The hood closes the top and upper front of a UV-sterilised laboratory robot and hides its gantry. Datum: x from mid-machine, y back from the deck's front edge, z from the bench.

M4 threads wait for it at z 878.5: x ±536, y 70, 385 and 700 in the side panels; x ±110 and ±330, y 730 in the back cover, whose rear face is y 743. Four cleats, on a beam whose front face is at y 17, have M4 threads from below at x ±120 and ±360, y 11, z 586.5.

The corner pillars slant from x 465, y 0 to x 550, y 15, and need a lid. Beside the hood's front they end in strips from x 455 outward, at y 1.7, which must be overlapped against UV.

Inside, the gantry reaches forward to y 8.5 and a ram rises to z 848. Two stiffening channels, 15 mm deep, go under the roof at x ±180, M4 at y 30, 250, 475 and 695. An earth point is required. 60 a year.

Roof and front are one sheet of 1.5 mm 5052 aluminium, so there is no seam along the top edge where light or dust could pass. It weighs about 4.5 kg, which one person can lift off for service.

The bent part is 934 mm wide and has two bends: roof to front, and front to a 17 mm lip that sits under the cleats. Its front overlaps the pillars' strips by 12 mm on each side, with 0.2 mm between the sheets. From there the roof runs on flat to the full 1,100 mm, with corners cut to the slant of the pillars, and so covers them without another bend. But the relief cut at each end of the top bend reaches back past the strip, and leaves a hole of 1.5 x 1.3 mm that would let UV light out. So would a slit of 0.5 x 1.5 mm just under it, where the strip is cut down to clear the bend. Once the hood is screwed on, both are therefore filled at each corner with black silicone, pressed in from outside down to the strip; the strip is greased first, so that the hood still lifts off. After each service they are filled afresh, before the UV lamp is lit.

The front's inner face stays 7 mm ahead of the gantry. The roof leaves 30 mm over the ram, and the channels still leave 15.

An earth stud is pressed into the roof; the inner face round it is masked from the coating, so that the earth tag meets bare metal. The sheet is too large to tumble; its edges are brushed to a 0.2 mm break before bending and powder coating.

The part in CadQuery (millimetres):

```python
"""Hood. Front and roof in one; its lower lip is screwed to cleats on the front beam. Here the deck's front edge is at y -375."""

import cadquery as cq

SIDES = (-1, 1)
CLEAR = 4.5
WIDTH, HEIGHT, FRONT, BACK = 1100, 880, -375, 368
SHEET, BEND_R = 1.5, 1.5
EDGE_BREAK = 0.2  # the hood is too large to tumble, so its blank is brushed at the bench before bending
OPENING_X = 465
PILLAR_SLANT = 15
HOOD_X, HOOD_BOTTOM = 467, 585
CLEAT, CLEATS_X = (24, 12, 15), (-360, -120, 120, 360)  # they tie the hood's lip to the front beam
LAP_Y = FRONT + SHEET + 0.2
RIB_X = 180
FRAME_FRONT = -358
STUD = (4, 10)

ROOF_SCREWS = [(s * (WIDTH / 2 - 14), y) for s in SIDES for y in (-305, 10, 325)]
ROOF_REAR_SCREWS = [(s * x, BACK - 13) for s in SIDES for x in (110, 330)]
RIB_SCREWS = [(s * RIB_X, y) for s in SIDES for y in (-345, -125, 100, 320)]
HOOD_SCREWS = [(x, FRAME_FRONT - CLEAT[1] / 2) for x in CLEATS_X]
HOOD_EARTH = (-420, 330)


def is_cut_edge(edge):
    """True for the outline of both faces of the sheet, over its bends too; false for bend lines and edges across the thickness."""
    center = edge.Center()
    bend_line = abs(center.x) < 1 and center.y < FRAME_FRONT - 1
    rise = abs(edge.endPoint().z - edge.startPoint().z)
    across = edge.geomType() == "LINE" and SHEET / 2 < rise < 2 * SHEET
    return not (bend_line or across)


SLOPE = PILLAR_SLANT / (WIDTH / 2 - OPENING_X)
ROOF_UNDER = HEIGHT - SHEET
LAP_BEND = OPENING_X + (LAP_Y - FRONT) / SLOPE

# Bent sheet, drawn in y and z
outer = BEND_R + SHEET
hood = (
    cq.Workplane("YZ", origin=(-HOOD_X, 0, 0))
    .moveTo(BACK, HEIGHT)
    .lineTo(FRONT + outer, HEIGHT)
    .tangentArcPoint((FRONT, HEIGHT - outer), relative=False)
    .lineTo(FRONT, HOOD_BOTTOM + outer)
    .tangentArcPoint((FRONT + outer, HOOD_BOTTOM), relative=False)
    .lineTo(FRAME_FRONT, HOOD_BOTTOM)
    .lineTo(FRAME_FRONT, HOOD_BOTTOM + SHEET)
    .lineTo(FRONT + outer, HOOD_BOTTOM + SHEET)
    .tangentArcPoint((FRONT + SHEET, HOOD_BOTTOM + outer), relative=False)
    .lineTo(FRONT + SHEET, HEIGHT - outer)
    .tangentArcPoint((FRONT + outer, ROOF_UNDER), relative=False)
    .lineTo(BACK, ROOF_UNDER)
    .close()
    .extrude(2 * HOOD_X)
)

relief = HOOD_X + SHEET  # once the hood is on, black silicone fills the reliefs and the slits under them, against UV light
ear_points = [
    (HOOD_X, FRONT + 4.5),
    (relief, FRONT + 4.5),
    (relief, LAP_Y),
    (LAP_BEND, LAP_Y),
    (WIDTH / 2, FRONT + PILLAR_SLANT),
    (WIDTH / 2, BACK),
    (HOOD_X, BACK),
]
ear = cq.Workplane("XY", origin=(0, 0, ROOF_UNDER)).polyline(ear_points).close().extrude(SHEET)
hood = hood.union(ear).union(ear.mirror("YZ"))

# Round holes are left sharp, as screws and the earth stud cover them
hood = hood.edges().filter(is_cut_edge).chamfer(EDGE_BREAK)

roof = cq.Workplane("XY", origin=(0, 0, HEIGHT))
lip = cq.Workplane("XY", origin=(0, 0, HOOD_BOTTOM + SHEET))
hood = (
    hood.copyWorkplane(roof)
    .pushPoints(ROOF_SCREWS + ROOF_REAR_SCREWS + RIB_SCREWS)
    .hole(CLEAR, 2 * SHEET)
    .copyWorkplane(roof)
    .pushPoints([HOOD_EARTH])  # for a flush earth stud
    .hole(STUD[0], 2 * SHEET)
    .copyWorkplane(lip)
    .pushPoints(HOOD_SCREWS)
    .hole(CLEAR, 2 * SHEET)
)

result = hood
```
